In a screen arm's elbow, a gas strut's rear pin must be moved up and down to set the balance. This part carries the pin on an upright M5 × 0.8 screw, which turns but stays at its height. From the pin's axis, the screw's axis is 5.8 mm forward, and a flat vertical wall that takes the strut's thrust is 8.2 mm behind. The pin is 5 mm in diameter and lies crosswise; the strut's fork straddles the part with a 9.4 mm gap. The pocket's roof and floor are 27 mm apart and the pin has to travel 19 mm between them. Allow 900 N from the strut, of which up to 500 N acts along the screw. The part must not turn with the screw. It is moved only when a screen is changed, and 200,000 are needed yearly.

Everything except the screw's hole can be one outline drawn out along the pin, which suits pressing and sintering. So it is a sintered steel block, blackened, with the pin hole reamed to 5.03 mm and the M5 thread drilled and tapped across it afterwards.

It is 9 mm wide, which leaves 0.4 mm in the fork; the fork and the flat back keep it from turning. The height follows from the pocket: 27 less 19 mm of travel leaves 8 mm, so the block itself meets roof and floor as end stops, and the thread gets ten pitches.

The back is flat and slides on the wall. With its corners rounded to 1 mm it has 9 × 6 = 54 mm² to bear on, or 17 MPa on average under 900 N. The pressure isn't even, though: 500 N along the screw, 5.8 mm ahead of the pin, tips the block with 2.9 N·m. This happens at the arm's full height, where the strut gives only about 700 N, which leaves 490 N against the wall. The wall's push would have to act 5.9 mm above the pin to balance the tipping, and the flat ends at 3 mm. So the block bears on the flat's upper edge, or with the arm down on its lower one, which may mark the wall; for a part moved this rarely that is acceptable. The screw takes the remaining 1.4 N·m in bending, at every lift: about 220 MPa in its 4 mm core, or 260 MPa with the 500 N along it. So the screw must be of class 4.8 or better, which yields at no less than 320 MPa. In front, 1.7 mm of metal remains ahead of the thread. Between thread and pin hole there is only 0.8 mm, the price of keeping the two axes 5.8 mm apart.

The part in CadQuery (millimetres):

```python
"""Travelling nut."""

import cadquery as cq

ADJUSTER_D = 5
ADJUSTER_X = -8
NUT_PIN_X = -2.2
NUT_BACK = 8.2
NUT_W = 9
NUT_H = 8
NUT_PIN_HOLE = 5.03

front = ADJUSTER_X - NUT_PIN_X - 4.2

nut = (
    cq.Workplane("XY", origin=(front, 0, 0))
    .box(NUT_BACK - front, NUT_W, NUT_H, centered=(False, True, True))
    .edges("|Y and <X")
    .fillet(1.5)
    .edges("|Y and >X")
    .fillet(1)
    .faces("<Y")
    .workplane(origin=(0, 0, 0))
    .hole(NUT_PIN_HOLE)
    .faces(">Z")
    .workplane(origin=(ADJUSTER_X - NUT_PIN_X, 0, 0))
    .hole(ADJUSTER_D)
)

result = nut
```
